Between an actuator's gearbox and its lead screw, one piece must pass torque on and keep thrust off the gears. Datum: the rear face of the ball bearing, on the axis, counting forwards.
- Bearing inner ring: bore 5 mm, outside 6 mm, 3 mm long. It takes the thrust both ways.
- Gearbox shaft: 3 mm with a flat (2.5 mm across), from behind to 2.8 mm. The gearbox's fixed bush ends 0.5 mm behind the datum.
- Lead screw: Tr4x1 steel, starting at 2.8 mm, with two flats 3.4 mm apart on its first 3.8 mm.
- The nut's pocket, 6.1 mm across, comes over the front end from 3.8 mm to 6.8 mm.
- 40 N each way, 100 N at a jam; torque 37 mN m.
- 50,000 a year.

There is no room for screws or nuts, so the piece is fastened by forming its own metal. C260 brass is ductile enough for that, and the round shape is turned.

A 5 mm journal carries the bearing, between a 6 mm collar in front and a rim spun over behind. The rim is 0.3 mm thick and stays 0.2 mm clear of the bush. At a jam it sees 100/(π x 5 x 0.3) = 21 MPa in shear.

Inside the journal, a broached D hole 2.8 mm deep takes the gearbox shaft, with 0.04 mm of play for adhesive. The wall round it is about 1 mm.

In front, a 5.6 mm barrel is crimped to 5.2 mm over its last 2.4 mm. The brass flows into the screw's grooves, which hold push and pull, and onto its flats, which hold the torque. The barrel ends at 6.6 mm and fits inside the nut's pocket.

The part in build123d (millimetres):

```python
"""Coupling. Along z from the bearing's rear face. The inner ring lies between its collar and its rim, and its barrel is crimped on the screw."""

import functools
import math
from build123d import *

LEAD_IN = 0.3  # length of the cone into the crimp, and of the chamfer on the rim before it is spun over
BEARING_BORE = 5
BEARING_W = 3
INNER_RING_D = 6
OUTPUT_D, OUTPUT_FLAT, OUTPUT_PLAY = 3, 2.5, 0.04  # the gearmotor's D shaft
DRIVE_L, COUPLING_L = 2.8, 6.6  # where the D hole ends and the screw begins, and its front end
COLLAR_L, BARREL_D, BARREL_BORE = 0.6, 5.6, 4.05
CRIMP_L, CRIMP_D, CRIMP_BORE = 2.4, 5.2, 3.2  # the die closes the barrel to this diameter, and drives its brass down to this bore in the screw's grooves
RIM_BORE, RIM_D, RIM_T = 4.2, 5.7, 0.3  # spun over the inner ring
THREAD_D, LEAD, FLANK = 4, 1, 15
CREST_GAP, THREAD_PLAY = 0.1, 0.02  # each groove is so much wider than half the lead: 0.15 on the pitch diameter
THREAD_L = 63.5
SCREW_FLATS, SCREW_FLATS_L = 3.4, COUPLING_L - DRIVE_L  # two flats key its end in the crimp


def span(x0, x1, y0, y1, mode=Mode.ADD):
    """A rectangle between its four sides, in the sketch that is open."""
    return Polygon((x0, y0), (x1, y0), (x1, y1), (x0, y1), align=None, mode=mode)


def turned(points):
    """A body of revolution about z, from the (diameter, z) corners of its half section."""
    with BuildPart() as body:
        with BuildSketch(Plane.XZ):
            Polygon(*[(d / 2, z) for d, z in points], align=None)
        revolve(axis=Axis.Z)
    return body.part


def d_section(play=0):
    """The gearmotor's shaft, its flat toward +x."""
    with BuildSketch() as section:
        Circle((OUTPUT_D + play) / 2)
        span(OUTPUT_FLAT - (OUTPUT_D - play) / 2, OUTPUT_D, -OUTPUT_D, OUTPUT_D, Mode.SUBTRACT)
    return section.sketch


RIM_L = RIM_T * (RIM_D ** 2 - RIM_BORE ** 2) / (BEARING_BORE ** 2 - RIM_BORE ** 2)  # before it is spun over
SCREW_ROOT = THREAD_D - LEAD - 2 * CREST_GAP
NUT_BORE, NUT_ROOT = THREAD_D - LEAD, THREAD_D + 2 * CREST_GAP


def groove_width(d, inside=False):
    """The width of the screw's groove, or the nut's, at diameter d."""
    beyond = (d - THREAD_D + LEAD / 2) * math.tan(math.radians(FLANK))
    return LEAD / 2 + THREAD_PLAY + (-beyond if inside else beyond)


@functools.cache
def groove_turn(inside):
    """One turn, from z = 0 on the x axis."""
    root, mouth = (NUT_ROOT, NUT_BORE - 0.2) if inside else (SCREW_ROOT, THREAD_D + 0.2)
    with BuildPart() as groove:
        with BuildLine() as path:
            Helix(LEAD, LEAD, (THREAD_D - LEAD / 2) / 2)
        with BuildSketch(Plane.XZ):
            Polygon(*[(d / 2, side * groove_width(d, inside) / 2) for d, side in ((root, -1), (mouth, -1), (mouth, 1), (root, 1))], align=None)
        sweep(path=path.line, is_frenet=True)
    return groove.part


def make_lead_screw(length=THREAD_L):
    """Along z from the end that stops in the coupling; both ends are chamfered."""
    tip, chamfered = SCREW_ROOT + 0.2, 0.4
    with BuildPart() as screw:
        add(turned([(0, 0), (tip, 0), (THREAD_D, chamfered), (THREAD_D, length - chamfered), (tip, length), (0, length)]))
        with Locations(*[(0, 0, z) for z in range(-LEAD, math.ceil(length) + 1, LEAD)]):
            add(groove_turn(False), mode=Mode.SUBTRACT)
        with BuildSketch():
            Circle(THREAD_D)
            Rectangle(2 * THREAD_D + 1, SCREW_FLATS, mode=Mode.SUBTRACT)
        extrude(amount=SCREW_FLATS_L, mode=Mode.SUBTRACT)
    return screw.part


formed = True

collar = BEARING_W + COLLAR_L
rim = [(RIM_BORE, -RIM_T), (RIM_D, -RIM_T), (RIM_D, 0), (BEARING_BORE, 0)] if formed else [(RIM_BORE, -RIM_L), (BEARING_BORE - 0.3, -RIM_L), (BEARING_BORE, LEAD_IN - RIM_L)]
waist = lambda d, crimped: [(d, COUPLING_L - CRIMP_L - LEAD_IN), (crimped, COUPLING_L - CRIMP_L), (crimped, COUPLING_L)] if formed else [(d, COUPLING_L)]
with BuildPart() as coupling:
    add(turned([(0, 0), (RIM_BORE, 0), *rim, (BEARING_BORE, BEARING_W), (INNER_RING_D, BEARING_W), (INNER_RING_D, collar), (BARREL_D, collar),
                *waist(BARREL_D, CRIMP_D), *reversed(waist(BARREL_BORE, CRIMP_BORE)), (BARREL_BORE, DRIVE_L), (0, DRIVE_L)]))
    if formed:
        # The crimp takes the form of the screw's end: its thread holds push and pull, its flats the torque
        with Locations((0, 0, DRIVE_L)):
            add(make_lead_screw(COUPLING_L), mode=Mode.SUBTRACT)
    extrude(d_section(OUTPUT_PLAY), DRIVE_L, dir=(0, 0, 1), mode=Mode.SUBTRACT)

result = coupling.part
```
